Inside our pump, thin stator discs sit between rotating blade rows, and rings hold them apart. Please design the tallest ring; there are two in each pump, 6,000 a year.

Its two seat planes are 14.5 mm apart. It stands in a 141 mm housing bore. Under the lower of the pump's two tallest rings is a bare seat 135.6 mm across that drops 1.7 mm to a shoulder. Under the upper ring a seat of the same width drops 1.2 mm and carries a stator disc, 0.5 mm thick and 135.4 mm across. On top of each ring lies a stator disc 0.5 mm thick and 135.4 mm across, with openings out to 130 mm. The next ring then comes down over the disc, with a skirt of 135.8 mm bore reaching 1.4 mm below its own seat. Blade tips 130 mm across spin inside at 54,000 rpm and can shift 0.15 mm sideways.

An elastomer ring clamps the whole stack with a few hundred newtons. Everything is in high vacuum, so no air may stay trapped behind the ring. The discs have no other means of centring.

Centring and spacing the discs is the whole task, so accuracy between faces matters more than strength. A ring turned from 6061-T6 gives parallel seats cheaply.

The bore is 131.6 mm, leaving 0.8 mm to the blade tips and still 1.9 mm of seat under the disc's rim. A lip underneath reaches down 1.4 mm with a 135.8 mm bore. It fits round the seat below and centres any disc lying there with 0.2 mm of radial play. The top is rebated 1.2 mm to take the next ring's lip in the same way. Each lip ends 0.3 mm short of the shoulder, so the clamp force goes through the seats and any disc between them, never through the lip.

Outside, the ring is 140.9 mm and slides into the housing with 0.05 mm of radial play. That thin gap would hold air, so a 2 mm hole through the wall opens it to the pump's inside.

CAD program (build123d, mm):

```python
"""Tall spacer."""

from build123d import *

BORE_R = 70.5
SPACER_R, REBATE_R, REBATE_H, LIP_H, SPACER_VENT, SPACER_VENT_Z = 65.8, 67.8, 1.2, 1.4, 2, 3.5
TALL = 14.5
DOWN = (Align.CENTER, Align.CENTER, Align.MAX)
CUT = Mode.SUBTRACT


def radial(angle, r, z):
    """A frame whose z points away from the pump's axis."""
    return Rot(0, 0, angle) * Plane((r, 0, z), (0, 1, 0), (1, 0, 0)).location


def outline(points):
    """A face through (x, y) or (x, y, corner radius)."""
    with BuildSketch() as sketch:
        Polygon(*[p[:2] for p in points], align=None)
        for x, y, r in (p for p in points if any(p[2:])):
            fillet(sketch.vertices().sort_by_distance((x, y, 0))[0], r)
    return sketch.face()


def turned(outside, inside, grooves=()):
    """Revolves the section between two profiles, less outside grooves (root radius, middle height, width)."""
    revolve(Plane.XZ * outline(outside + inside[::-1]), Axis.Z)
    for r, z, w in grooves:
        revolve(Plane.XZ * outline([(r, z - w / 2), (r + 4, z - w / 2), (r + 4, z + w / 2), (r, z + w / 2)]), Axis.Z, mode=CUT)


def bore(d, depth):
    Cylinder(d / 2, depth, align=DOWN, mode=CUT)


def spacer_profiles(h):
    """The lip underneath fits round the top of the ring below and centres the stator halves."""
    return ([(BORE_R - 0.05, -LIP_H), (BORE_R - 0.05, h - REBATE_H), (REBATE_R, h - REBATE_H), (REBATE_R, h)],
            [(REBATE_R + 0.1, -LIP_H), (REBATE_R + 0.1, 0), (SPACER_R, 0), (SPACER_R, h)])


h = TALL

with BuildPart() as part:
    turned(*spacer_profiles(h))
    with Locations(radial(90, BORE_R, SPACER_VENT_Z)):  # vents the gap behind the stack
        bore(SPACER_VENT, BORE_R - SPACER_R + 1)

result = part.part
```
